Under a crane-like arm, an 80 mm wide steel box tube, this part joins the arm to the spindle it turns on. With the spindle's axis and the top of its 110 mm flange as datum, the spindle brings a 40 mm pilot 4 mm high and six M10 x 30 screws through its 14 mm flange, on an 86 mm circle at 0° and 30° to either side of the arm's line, fore and aft; round the flange an 8 mm brake disc lies with its upper face 1 mm lower, held by three M8 screws and an M12 stop peg on a 160 mm circle, the peg aft and the screws at the other quarters. The arm tips the joint with 1.05 kN·m, the peg takes 3 kN sideways and the brake 110 N·m. 60 a year; the arm must hang square to the spindle.

The arm must be square to its spindle although the joint is welded, so the seat for the spindle is cut last. I take a 190 mm disc of 20 mm S235, laser-cut, and weld it under the tube. A 112 mm spot-face, 1 mm deep, then gives the spindle's flange a true face and leaves the brake disc on the plate's own surface. The pilot's 40 mm bore is only 6 mm deep, so the cutter stays clear of the tube behind.

The tipping moment loads the outermost M10 screw with about 4.9 kN. The screws enter 16 mm of thread in the 19 mm left under the spot-face. They are at most 21.5 mm from the arm's centre line, so the tube's side seams stay clear of them.

On the 160 mm circle the plate is tapped M8 three times and M12 for the peg. The 190 mm outside leaves at least 9 mm of steel beyond those threads.

The model, in CadQuery:

```python
"""Arm seat. Its origin is on the spot-face for the spindle."""

import math
import cadquery as cq

FACED, SPOT_FACE = 1, 2  # taken off a flange, or under a spindle, once the plate is welded; a spot-face is this much wider than its flange
PLATE = 20
PILOT_DEEP, BORING_STOCK = 6, 0.8  # a spindle's pilot hole is bored only this deep, clear of the tube behind it
ELBOW_FLANGE = 110
ELBOW_PILOT = 40
ELBOW_PCD = 86
ELBOW_BOLTS = (-30, 0, 30, 150, 180, 210)
ELBOW_DISC_PCD = 160
SEAT_D = 190
SEAT_T = PLATE - FACED


def polar(radius, angle):
    return radius * math.cos(math.radians(angle)), radius * math.sin(math.radians(angle))


def circle_of(pcd, count, first=0):
    return [polar(pcd / 2, first + 360 * k / count) for k in range(count)]


ELBOW_SCREWS = [polar(ELBOW_PCD / 2, turn) for turn in ELBOW_BOLTS]
PEG_AT, *ELBOW_DISC_SCREWS = circle_of(ELBOW_DISC_PCD, 4, 180)

seat = (
    cq.Workplane("XY", origin=(0, 0, -FACED))
    .circle(SEAT_D / 2)
    .extrude(FACED + SEAT_T)
    .cut(cq.Workplane("XY").circle((ELBOW_FLANGE + SPOT_FACE) / 2).extrude(-FACED))
    .cut(cq.Workplane("XY").circle(ELBOW_PILOT / 2).extrude(PILOT_DEEP))
    .faces(">Z")
    .workplane(origin=(0, 0, 0))
    .hole(ELBOW_PILOT - BORING_STOCK)
    .pushPoints(ELBOW_SCREWS)
    .hole(10)  # M10
    .pushPoints(ELBOW_DISC_SCREWS)
    .hole(8)  # M8
    .pushPoints([PEG_AT])
    .hole(12)  # M12
)

result = seat
```
